- Carries the middle of a rubber track under a 150 kg mower.
- Datum: the wheel's axis and mid-plane. The track's running face passes 67 mm below the axis.
- Two rows of guide horns, 26 mm apart and 25 mm high, keep the track on the wheel.
- It turns on two sealed bearings, 47 mm outside and 14 wide. A 7 mm collar on the fixed axle separates them, centred on the mid-plane.
- The axle sits in a fork with 62 mm between its cheeks.
- Loads: up to 1,470 N radially when one wheel crosses a stone. Up to 1,040 N sideways at the rim on a 45 degree bank.
- Speed about 160 rpm. Mud, grit and water.
- Needed: 1,000 a year.

The side load decides the hub. It acts 67 mm from the axis, and the bearings' centres are 21 mm apart, so each takes 1,040 × 67 / 21 = 3.3 kN as a couple. The hub is therefore 60 mm in diameter at the web, which leaves about 6 mm of iron round the bearings. It is 47 mm long and stands 7.5 mm clear of each cheek.

Sand-cast iron suits 1,000 a year: the pattern is cheap and the metal wears slowly in grit. The rim is 22 wide, 2 mm clear of each row of horns, and 8 thick. A 9 mm web joins it to the hub. These walls are close in thickness, and 3 degrees of draft with 4 mm fillets lets the pattern draw.

Both bearings sit in one straight bore, turned from one side, so they are in line. A 41 mm lip stops them at the far end, and a groove for a 47 mm circlip holds them at the near end.

The part in build123d (millimetres):

```python
"""Roller."""

import math
from build123d import *

def tan(degrees):
    return math.tan(math.radians(degrees))


ROLLER_R = 67
RIM_W, RIM_T, WEB_T, HUB_D, HUB_L, LIP_D = 22, 8, 9, 60, 47, 41
DRAFT = 3
BEARING_D = 47
BEARING_W = 14
SEAT_D = BEARING_D - 0.02  # ISO 286 N7 seat for a 6204 outer ring
COLLAR_L = 7
BEARING_OUT = COLLAR_L / 2 + BEARING_W
GROOVE_D, GROOVE_W = 49.5, 1.85  # for DIN 472 47 x 1.75


def rounded(corners):
    """A face through corners (x, y) or (x, y, radius)."""
    with BuildSketch() as face:
        points = [c[:2] for c in corners]
        area = sum(a[0] * b[1] - b[0] * a[1] for a, b in zip(points, points[1:] + points[:1]))
        Polygon(*(points if area > 0 else points[::-1]), align=None)
        for x, y, radius in (c for c in corners if len(c) > 2):
            fillet(face.vertices().sort_by_distance((x, y, 0))[0], radius)
    return face.sketch


def turned(profile):
    """A solid of revolution about z from corners (r, z) or (r, z, radius)."""
    with BuildPart() as piece:
        with BuildSketch(Plane.XZ):
            add(rounded(profile))
        revolve(axis=Axis.Z)
    return piece.part


def wheel_dish(radius):
    """The hollow in one face of a cast wheel: corners (r, z), from the hub's end to the rim's face."""
    hub, rim, web = HUB_D / 2, radius - RIM_T, WEB_T / 2
    return [(hub - (HUB_L / 2 - web) * tan(DRAFT), HUB_L / 2), (hub, web, 4), (rim, web, 4), (rim + (RIM_W / 2 - web) * tan(DRAFT), RIM_W / 2)]


def wheel_bore():
    """From the circlip's end to the lip."""
    seat, end = SEAT_D / 2, HUB_L / 2
    return [(seat + 1, end), (seat, end - 1), (seat, -BEARING_OUT), (LIP_D / 2, -BEARING_OUT), (LIP_D / 2, -end)]


radius = ROLLER_R

half = [*wheel_dish(radius), (radius - 1, RIM_W / 2), (radius, RIM_W / 2 - 1)]
with BuildPart() as piece:
    add(turned([*half, *[(c[0], -c[1], *c[2:]) for c in half[::-1]], *wheel_bore()[::-1]]))
    with Locations((0, 0, BEARING_OUT + GROOVE_W / 2)):
        Cylinder(GROOVE_D / 2, GROOVE_W, mode=Mode.SUBTRACT)

result = piece.part
```
